- Closes the underside of a drone's front arm and stands the drone on the floor.
- Datum: the rotor axis and the arm's top. The arm's lower edge is 12.3 mm down, rising to 9.5 mm between 46.5 and 53 mm inboard; the floor is 43.2 mm down.
- Arm: a channel 9.5 mm wide inside, ending in a pod of 8.6 mm inner radius. Below 7.3 mm the pod's room reaches 1.2 mm further outboard. Screw bosses face down at 8.5 mm, placed 11.6 mm inboard, ±5.9 mm, and 40.5 mm inboard, for 1.4 mm screws. Under the first two, the arm's side walls have notches 5.4 mm across.
- The pod's outer wall has a window 4.4 mm wide with its sill at 8.8 mm. Four ledges in the pod face down at 8.9 mm.
- Motor, 8 mm across, axis at 5.4 mm, from 8.9 to 24.9 mm inboard; it must be held up and cooled.
- The rotor shaft's head ends at 10.2 mm.
- Folded, a corner of the body stands 2.7 mm inboard of the rotor axis and 4.6 mm beside it.
- Hard landing: 10 N sideways at the foot.
- Needed: 200,000 a year.

One ABS moulding does both jobs: a lid for the channel and a leg 30.9 mm long. The leg stands wholly outboard of the rotor axis, starting 0.8 mm from it, because a centred leg would hit the body's corner when folded.

The leg tapers from 13 x 7.6 mm to 7.8 x 4.1 mm and is hollow from above, with 1.1 mm walls. At 10 N its root carries 10 x 30.9 = 309 N mm, only about 6 MPa. The lid is the weaker part, so its floor is 1.8 mm thick round the leg's open top. A 1.3 mm rim round the pod bears on the four ledges. I expect yield near 13 N, still to be tested.

A hook enters the window first; the cover then swings shut and takes three screws. Two rests hold the motor up at nose and tail, and a 10 x 5 mm slot lets its air out. A small pip stops 0.15 mm short of the shaft's head, so it backs the shaft without rubbing.

The model, in build123d:

```python
"""Front right cover."""

import functools
import math
from build123d import *

WALL = 1.0
SKIN = 1.1  # wall of the lid and the leg
DRAFT = 0.6
PLAY = 0.1
TIGHT = 0.04
LEAD_IN = 0.3
ABOVE = (0, 0, 1)
SIDES = (1, -1)
CLEAR_D = 1.6
WELL_D = 3.0
SEAT = 1.0
FRONT = dict(x=22, y=-34.7, z=43.2, reach=72.5, sweep=30.5, fold=120, land=123.3)
CRANK = 8.5  # the hinge stands this far beside the arm's centre line
ARM_HALF, ARM_DEPTH = 5.75, 12.3
NECK_BOTTOM = -9.5
RAMP = (19.5, 26)
ELBOW_R, THROAT_R, ELBOW_ANGLE = 9, 3.5, 59
EYE_R = 3.7
EAR_X = -11.6
EAR_Y = 5.9
COVER_SEAT = -8.5
COVER_POST_D = 4.8
COVER_START = 11.5
ROOT_SCREW_AT = 32
COVER_VENT_AT, COVER_VENT = -31, (10, 5)
POD_R = 9.6
BAND_SHIFT = 1.2
LATCH_SILL = -8.8
HOOK_R, HOOK_ANGLE, BARB, BARB_Z = POD_R - WALL, 24, 0.55, LATCH_SILL + PLAY / 2
LEG_TOP, LEG_TIP = (0.8, 8.4, 13), (1.3, 5.4, 7.8)  # inner face, outer face, width
LEG_CORE = 29.6
LEG_FLOOR, RIM_T, RIM_TOP, RIM_DRAFT = 1.8, 1.3, -8.9, 2  # the cover's floor over a leg, and the rim that stiffens it
FOOT_AT, FOOT_SIZE, FRONT_FOOT_H = (-3.2, 5.8), (3.6, 1.6), 1.8
MOTOR_D, MOTOR_L, MOTOR_FACE, MOTOR_Z = 8, 16, 8.9, -5.4
MOTOR_FLOAT = 0.25
SADDLES = [(-MOTOR_FACE - SKIN, -MOTOR_FACE), (-MOTOR_FACE - MOTOR_L - MOTOR_FLOAT, SKIN - MOTOR_FACE - MOTOR_L)]  # from and to, at the can's nose and tail
REST_W = 4
CROWN_HUB_BOTTOM = -9.6
SHAFT_HEAD_H = 0.6
PIP_D = 2
PIP_GAP = 0.15


def polar(r, degrees, about=(0, 0)):
    return about[0] + r * math.cos(math.radians(degrees)), about[1] + r * math.sin(math.radians(degrees))


def outline(corners, inset=0.0):
    """A sketch through corners (x, y) or (x, y, radius)."""
    with BuildSketch() as sketch:
        Polygon(*(c[:2] for c in corners), align=None)
        for x, y, radius in (c for c in corners if len(c) == 3):
            fillet(sketch.vertices().sort_by_distance((x, y, 0))[0], radius)
        if inset:
            offset(amount=-inset, kind=Kind.INTERSECTION)
    return sketch.sketch


def plate(x0, x1, y0, y1, radius=0.0):
    return outline([(x, y, radius) if radius else (x, y) for x, y in ((x0, y0), (x1, y0), (x1, y1), (x0, y1))])


def drafted(sketch, root, tip, at=None, angle=DRAFT):
    """A prism from height root to height tip that narrows toward the tip; it has the sketch's size at height at (the root if left out)."""
    neutral = Plane(origin=(0, 0, root if at is None else at), z_dir=(0, 0, math.copysign(1, tip - root)))
    prism = Solid.extrude(Pos(0, 0, root) * sketch.face(), (0, 0, tip - root))
    return prism.draft([f for f in prism.faces() if abs(f.normal_at().Z) < 0.5], neutral, angle)


def pin(d, root, tip, x=0.0, y=0.0, angle=DRAFT):
    """A round boss, or the core pin of a hole, d across at its root."""
    length = abs(tip - root)
    axis = Plane(origin=(x, y, root), x_dir=(1, 0, 0), z_dir=(0, 0, tip - root))
    return Solid.make_cone(d / 2, d / 2 - length * math.tan(math.radians(angle)), length, axis) if angle else Solid.make_cylinder(d / 2, length, axis)


def hole(d, z0, z1, x=0.0, y=0.0):
    return pin(d, z0, z1, x, y, angle=0)


def rib(x0, x1, y0, y1, root, tip):
    """A rib with that size at its tip."""
    return drafted(plate(min(x0, x1), max(x0, x1), min(y0, y1), max(y0, y1)), root, tip, at=tip)


def along(profile, y0=-100.0, y1=100.0):
    """A profile (x, z), drawn along from y0 to y1."""
    return Solid.extrude(Plane.XZ.offset(-y0) * outline(profile).face(), (0, y1 - y0, 0))


def screw_well(x, y, mouth, top):
    """The recess for a screw's head, and its hole through a seat whose far face is at top."""
    way = math.copysign(1, top - mouth)
    floor = top - way * SEAT
    return [pin(WELL_D + 2 * abs(floor - mouth) * math.tan(math.radians(DRAFT)) - PLAY, mouth, floor, x, y), hole(CLEAR_D, floor, top + way * PLAY, x, y)]


def elbow_point(arm, distance, out=0.0):
    """A point along the neck's straight outer edge, counted from the eye."""
    return polar(distance, -ELBOW_ANGLE, polar(EYE_R + out, 270 - ELBOW_ANGLE, (-arm["reach"], CRANK)))


def throat_centre(arm):
    rise = ARM_HALF + THROAT_R - CRANK
    return -arm["reach"] + math.sqrt((EYE_R + THROAT_R) ** 2 - rise**2), ARM_HALF + THROAT_R


def arm_plan(arm, inset=0.0):
    """Arm and cranked neck from above: with the eye, or, for the channel inside, clear of it."""
    hinge, throat = (-arm["reach"], CRANK), throat_centre(arm)
    corner = elbow_point(arm, (elbow_point(arm, 0, -inset)[1] + ARM_HALF - inset) / math.sin(math.radians(ELBOW_ANGLE)), -inset)
    with BuildSketch() as plan:
        add(outline([(0, inset - ARM_HALF), (0, ARM_HALF - inset), (throat[0], ARM_HALF - inset), throat, hinge, elbow_point(arm, 0, -inset), (*corner, ELBOW_R - inset)]))
        with Locations(throat):
            Circle(THROAT_R + inset, mode=Mode.SUBTRACT)
        with Locations(hinge):
            Circle(EYE_R + inset - WALL + PLAY if inset else EYE_R, mode=Mode.SUBTRACT if inset else Mode.ADD)
    return plan.sketch


def underside(arm, rise=0.0):
    """The arm's lower edge from the side: shallow neck, ramp, full depth."""
    x, lean = -arm["reach"], rise * 0.2
    return [(x - 15, NECK_BOTTOM + rise), (x + RAMP[0] + lean, NECK_BOTTOM + rise), (x + RAMP[1] + lean, rise - ARM_DEPTH), (25, rise - ARM_DEPTH)]


def below_arm(arm, rise=0.0):
    edge = underside(arm, rise)
    return along([*edge, (edge[-1][0], -60), (edge[0][0], -60)], -30, 30)


def cover_screws(arm):
    return [(EAR_X, EAR_Y), (EAR_X, -EAR_Y), (ROOT_SCREW_AT - arm["reach"], 0)]


def motor_room(beyond=0.0):
    """The saddles and rests close this tightly round the can."""
    tail, nose = SADDLES[1][0] - beyond, SADDLES[0][1] + beyond
    return Solid.make_cylinder((MOTOR_D - TIGHT) / 2, nose - tail, Plane(origin=(tail, 0, MOTOR_Z), z_dir=(1, 0, 0)))


def leg(inset=0.0):
    """The front leg: flat toward the body, round outboard. With inset, its core."""
    depth, length = (LEG_CORE if inset else FRONT["z"] - ARM_DEPTH), FRONT["z"] - ARM_DEPTH
    with BuildPart() as part:
        for down in (-LEG_FLOOR if inset else 0, depth):
            inner, outer, width = (a + (b - a) * down / length for a, b in zip(LEG_TOP, LEG_TIP))
            inner, outer, half = inner + inset, outer - inset, width / 2 - inset
            with BuildSketch(Plane.XY.offset(-ARM_DEPTH - down)):
                thick = outer - inner
                add(outline([(inner, -half, thick * 0.2), (outer, -half * 0.8, thick * 0.7), (outer, half * 0.8, thick * 0.7), (inner, half, thick * 0.2)]))
        loft(ruled=True)
        if not inset:
            chamfer(part.faces().sort_by(Axis.Z)[0].edges(), 0.4)
    return part.part


def cover_wells(arm):
    return [cut for x, y in cover_screws(arm) for cut in screw_well(x, y, -ARM_DEPTH, COVER_SEAT)]


def pod_tray(inset=0.0):
    """The cover's rim round the pod and back to the two screws, or with inset the room inside it"""
    half = ARM_HALF - WALL - PLAY - inset
    with BuildSketch() as plan:
        with Locations((BAND_SHIFT / 2, 0)):
            SlotCenterToCenter(BAND_SHIFT, 2 * (HOOK_R - PLAY / 2 - inset))
        add(plate(SADDLES[0][1] if inset else EAR_X - 1, 0, -half, half))
    return plan.sketch


def shape_cover(arm):
    floor, gap = SKIN - ARM_DEPTH, WALL + PLAY
    with BuildPart() as part:
        with BuildSketch(Plane.XY.offset(-ARM_DEPTH)):
            add(arm_plan(arm, gap))
            add(pod_tray())
            with Locations((COVER_START - arm["reach"], 0)):
                Rectangle(30, 30, align=(Align.MAX, Align.CENTER), mode=Mode.SUBTRACT)
        extrude(amount=ARM_DEPTH)
        add(below_arm(arm, SKIN), mode=Mode.INTERSECT)
        add(below_arm(arm), mode=Mode.SUBTRACT)
        # a tray that bears on the ledges in the pod and leads the foot's load to the screws; its pip backs the rotor shaft
        tray_floor = LEG_FLOOR - ARM_DEPTH if arm is FRONT else floor
        add(drafted(pod_tray(), floor, RIM_TOP, angle=RIM_DRAFT))
        add(drafted(pod_tray(RIM_T), RIM_TOP, tray_floor), mode=Mode.SUBTRACT)
        add(rib(EAR_X - 2, SADDLES[0][0], -REST_W, REST_W, RIM_TOP + 1, tray_floor), mode=Mode.SUBTRACT)
        add(hole(PIP_D, tray_floor, CROWN_HUB_BOTTOM - SHAFT_HEAD_H - PIP_GAP))
        for x, y in cover_screws(arm):
            add(pin(COVER_POST_D + PLAY, -ARM_DEPTH, COVER_SEAT, x, y))
        # rests that clamp the motor in the arm's saddles, and the outlet of its cooling air
        add(rib(*SADDLES[1], -REST_W / 2, REST_W / 2, floor, RIM_TOP))
        add(motor_room(LEAD_IN), mode=Mode.SUBTRACT)
        with BuildSketch(Plane.XY.offset(floor)):
            with Locations((COVER_VENT_AT, 0)):
                SlotOverall(*COVER_VENT)
        extrude(amount=-SKIN, mode=Mode.SUBTRACT)
        # hook that goes into the pod's window before the cover is swung shut
        hook = [(HOOK_R - 1.1, -ARM_DEPTH), (HOOK_R, -ARM_DEPTH), (HOOK_R, BARB_Z), (HOOK_R + BARB, BARB_Z), (HOOK_R + BARB, BARB_Z + 0.5),
                (HOOK_R + 0.1, BARB_Z + 1.3), (HOOK_R - 0.9, BARB_Z + 1.3), (HOOK_R - 1.1, BARB_Z - 0.4)]
        with BuildSketch(Plane(origin=(BAND_SHIFT, 0), x_dir=polar(1, -HOOK_ANGLE / 2), z_dir=polar(1, -HOOK_ANGLE / 2 - 90))):
            add(outline(hook))
        revolve(axis=Axis((BAND_SHIFT, 0, 0), ABOVE), revolution_arc=HOOK_ANGLE)
        foot_h = FRONT_FOOT_H if arm is FRONT else arm["z"] - ARM_DEPTH
        with BuildSketch(Plane.XY.offset(-ARM_DEPTH)):
            with Locations(*((FOOT_AT[0], side * FOOT_AT[1]) for side in SIDES)):
                SlotOverall(*FOOT_SIZE)
        extrude(amount=-foot_h, taper=2)
        if arm is FRONT:
            add(leg())
            add(leg(SKIN), mode=Mode.SUBTRACT)
        add(cover_wells(arm), mode=Mode.SUBTRACT)
    return part.part


@functools.cache
def make_front_left_cover():
    return shape_cover(FRONT)


part = make_front_left_cover()

with BuildPart() as image:
    add(part)
    mirror(about=Plane.XZ, mode=Mode.REPLACE)

result = image.part
```
